- **Quantity:** 72,000 a year, 18 in each wheel of a small omni-wheel robot.
- **Job:** the bearing of one free roller. It turns on a fixed, greased steel pin, and a rubber tread is cured on its outside.
- **Pin:** 3 mm across and 26 mm long, slid in by hand after the rubber is cured.
- **Pocket:** the roller runs between two plastic walls 20.4 mm apart.
- **Tread:** 19 mm long, centred, and 19 mm across. It must not turn or creep along the tube.
- **Load and speed:** 38 N at worst, and about 1,700 rpm when the robot slides sideways at full speed.
- **Environment:** dry indoor floors, with some dust; greased once, at assembly.

A greased steel pin needs a softer partner that machines quickly at this number. Brass C360 does both, and drawn tube saves drilling each bore. The tube is faced, grooved, reamed and parted off on a lathe.

The bearing load is light: 38 N on 3 × 19.4 mm is 0.65 MPa. At 1,700 rpm the pin's surface sees 0.27 m/s, which makes 0.17 MPa m/s.

- **Bore:** 3.1 mm, a free running fit with room for grease. Chamfers of 0.3 mm at both ends lead the pin in.
- **Length:** 20 mm. It leaves 0.4 mm of end play in the pocket and stands 0.5 mm beyond the tread at each end, so the brass takes the side contact.
- **Outside:** 5 mm, with four grooves 1 mm wide and 0.25 mm deep at 4 mm pitch. Rubber fills them and can't creep along. Against turning it has only its grip on the brass, which has to beat no more than the drag of the greased pin and of the tube's end on the pocket wall, both at a smaller radius. The wall under a groove is still 0.7 mm.
- The outer edges have 0.2 mm chamfers.

The model, in FreeCAD:

```python
"""Roller tube."""

import FreeCAD as App
import Part
from FreeCAD import Vector

TUBE_D, TUBE_L, TUBE_BORE, TUBE_CHAMFER, TUBE_LEAD_IN = 5, 20, 3.1, 0.2, 0.3
GROOVES, GROOVE_PITCH, GROOVE_W, GROOVE_D = 4, 4, 1, 4.5  # they key the tread to its tube


def rim_edges(shape, diameter):
    """The circular edges of the given diameter."""
    return [
        e for e in shape.Edges
        if isinstance(e.Curve, Part.Circle) and abs(e.Curve.Radius - diameter / 2) < 1e-4
    ]


def ring(outer_d, inner_d, length, z):
    """A ring around the Z axis, centred on height z."""
    base = Vector(0, 0, z - length / 2)
    outer = Part.makeCylinder(outer_d / 2, length, base)
    return outer.cut(Part.makeCylinder(inner_d / 2, length, base))


tube = ring(TUBE_D, TUBE_BORE, TUBE_L, 0)
tube = tube.makeChamfer(TUBE_LEAD_IN, rim_edges(tube, TUBE_BORE))
tube = tube.makeChamfer(TUBE_CHAMFER, rim_edges(tube, TUBE_D))

grooves = [
    ring(TUBE_D + 1, GROOVE_D, GROOVE_W, (i - (GROOVES - 1) / 2) * GROOVE_PITCH)
    for i in range(GROOVES)
]
for groove in grooves:
    tube = tube.cut(groove)

result = tube
Part.show(result)
```
